Lay out the outline of the main circuit board in an ionizer bar. x is from the bar's middle, y from its outer nose face.

The board slides endways into the housing. A 2.2 mm groove opens at y = 53.5 and ends at the back wall, y = 56.5; a rail supports it at y = 13.5. The end caps' inner walls start at x = ±270.

Two supply cases, 114 x 24 mm, are centred at x = ±150, y = 22. They reach 1.4 mm below the board's top face and are held by 2.2 mm screws from below, 61 mm each side of their centres.

A power socket, 9.6 mm wide, has its mouth at each x = ±280, y = 27. Its locating peg is 6.6 mm back and its pin rows 13.9 and 19.4 mm back. Lamps stand at (-25, 48) and (15, 48), a trimmer at (-61, 26). It carries 24 V drives, feeds further bars and has two cables tied down near its middle. 3,000 a year.

One board from cap to cap carries the supply from socket to socket in its tracks, with no loom. It is 1.6 mm FR4, etched and routed, which leaves 0.6 mm of play in the groove.

The main outline is 538.6 x 44 mm. It stops 0.7 mm short of the back wall and of each cap, and still sits 2.3 mm deep in the groove. Its corners are cut back 4 mm to lead it into the housing.

The cases reach below the top face, so each gets a bay, 114.7 mm long and open at the front. A strip 21 mm wide remains behind each bay to join the ends to the middle. The case screws pass through 2.4 mm holes beside the bays.

At each end a tongue as wide as the power socket runs on to x = 276.4, into the cap. It carries the socket's peg; the four pins pass through the main outline just behind it. Two pairs of 3 mm holes near the middle take cable ties.

CAD program (build123d, mm):

```python
"""Driver board. A bay for each module, and at each end a tongue that carries the power socket into the cap."""

from build123d import *

LENGTH = 556
DEPTH = 58
WALL = 1.5
PAIR_X = 150
LAMPS = [(-25, 48), (15, 48)]
TRIMMER = (-61, 26)
SCREW_HOLE = 2.4
CAP_L = 10
CAP_WALL = 2
PORT_Y = 27
BUSH_L = 8.5
BOARD_W = 44
BOARD_T = 1.6
BOARD_GAP = 0.7
BOARD_R = 1
BOARD_LEAD_IN = 4
TIE_X, TIE_Y, TIE_SPAN, TIE_HOLE = 40, 21, 7, 3
LED_PITCH = 2.54
LEAD_HOLE = 0.9
TRIM_LEGS = [(-5, -2.5), (5, 0), (-5, 2.5)]
TRIM_HOLE = 1.3
HEADER_W = 9.6
HEADER_PITCH = 4.2
PEG_D, PEG_BACK, HEADER_ROWS, HEADER_HOLE = 3, 6.6, (13.9, 19.4), 1.8
CASE_L = 114
CASE_W = 24
EAR_PITCH = 122
END_X = LENGTH / 2 + CAP_WALL
BOARD_L = 2 * (END_X - CAP_L - BOARD_GAP)
BOARD_Y = DEPTH - WALL - BOARD_GAP - BOARD_W / 2
MODULE_Y = WALL + BUSH_L + CASE_W / 2
EARS = [(side * PAIR_X + k * EAR_PITCH / 2, MODULE_Y) for side in (-1, 1) for k in (-1, 1)]
TIE_HOLES = [(side * TIE_X, TIE_Y + k * TIE_SPAN / 2) for side in (-1, 1) for k in (-1, 1)]

with BuildPart() as board:
    with BuildSketch() as plan:
        with Locations((0, BOARD_Y)):
            Rectangle(BOARD_L, BOARD_W)
        chamfer(plan.vertices(), BOARD_LEAD_IN)
        with Locations((0, PORT_Y)):
            Rectangle(2 * (END_X - PEG_BACK + PEG_D), HEADER_W)
        with Locations((0, MODULE_Y)), GridLocations(2 * PAIR_X, 0, 2, 1):
            Rectangle(CASE_L + BOARD_GAP, CASE_W + BOARD_GAP, mode=Mode.SUBTRACT)
        fillet(plan.vertices(), BOARD_R)
    extrude(amount=BOARD_T)
    with Locations(EARS):
        Hole(SCREW_HOLE / 2)
    with Locations(TIE_HOLES):
        Hole(TIE_HOLE / 2)
    with Locations(LAMPS), GridLocations(LED_PITCH, 0, 2, 1):
        Hole(LEAD_HOLE / 2)
    with Locations(TRIMMER), Locations(TRIM_LEGS):
        Hole(TRIM_HOLE / 2)
    with Locations((0, PORT_Y)), PolarLocations(END_X, 2):
        with Locations((-PEG_BACK, 0)):
            Hole(PEG_D / 2)
        with Locations([(-back, 0) for back in HEADER_ROWS]), GridLocations(0, HEADER_PITCH, 1, 2):
            Hole(HEADER_HOLE / 2)

result = board.part
```
